At each end of a snow blade stands an upright steel tube, 25 mm square with 2 mm walls and 3 mm corners, open at the top. Snow and salt water would fill it and rust it from inside, so each needs a lid; that makes two a year. A front sheet rises 6 mm above the tube's end, and the lid must stay below its edge. It carries no load beyond knocks from shovels and boots.

The lid has to be watertight for good, so it is a small S235 plate welded all round, the same steel as the tube.

It is 23 mm square, 1 mm smaller than the tube on every side. This leaves a step where the weld can lie without standing out past the tube's faces, which matters at the front, where the sheet lies flat. The plate still covers the 21 mm opening by 1 mm all round. Its corners have a 2 mm radius, so they follow the tube's.

At 4 mm thick it can be welded to the 2 mm wall without its edge melting away, and its top stays 2 mm below the sheet's edge. Pieces this small are laser-cut from offcuts; there is no fold and no hole.

CAD program (build123d, mm):

```python
"""Stile cap."""

from build123d import *

TUBE = 25
SHOE_T = 4


def block(x0, x1, y0, y1, z0, z1, r=0, mode=Mode.ADD):
    """A box between limits, its upright edges rounded by r."""
    with BuildSketch(Plane.XY.offset(z0)) as plan:
        with Locations(((x0 + x1) / 2, (y0 + y1) / 2)):
            RectangleRounded(abs(x1 - x0), abs(y1 - y0), r) if r else Rectangle(abs(x1 - x0), abs(y1 - y0))
    extrude(plan.sketch, amount=z1 - z0, mode=mode)


half = TUBE / 2 - 1
with BuildPart() as cap:
    block(-half, half, -half, half, 0, SHOE_T, 2)

result = cap.part
```
